A track's recoil spring, 80 mm across and wound from 16 mm wire, pushes rearward with up to 17.5 kN, but the grease piston that must take this thrust is only 35 mm in diameter. The piece asked for stands between the two, on their common axis, and also backs the end of a 45 mm mandrel inside the spring, which adds up to 3.9 kN; an M16 tie bolt runs through everything into the piston. It moves with the piston in a greasy, muddy channel, and 600 are needed a year.

The spring's force arrives on a ring of 64 mm mean diameter and leaves through the much smaller piston, so this is a washer that bends like a dish. I make it as wide as the spring, 80 mm, so that the whole end coil is backed and nothing sticks out beyond it. The bore is 17 mm, a clearance hole for the M16 bolt, and leaves as much face as possible for the piston.

Across a diameter the moment is about 8,750 N × 12.3 mm = 108 N m; the mandrel's push lands almost over the piston and adds little. At 12.7 mm thickness the 63 mm of remaining section sees some 64 MPa on average, which leaves room for the higher stress at the bore's edge. Plain S355 plate is enough. Both faces stay as rolled, because bolt and mandrel do the centring, so laser cutting finishes the shape.

CAD program (FreeCAD, mm):

```python
"""Spring seat."""

import FreeCAD as App
import Part
from FreeCAD import Vector

T13 = 12.7
SPRING_D = 80

bore = 17
outside = SPRING_D
start = 0
end = T13

seat = Part.makeCylinder(outside / 2, end - start, Vector(0, 0, start))
hole = Part.makeCylinder(bore / 2, end - start, Vector(0, 0, start))

result = seat.cut(hole)
Part.show(result)
```
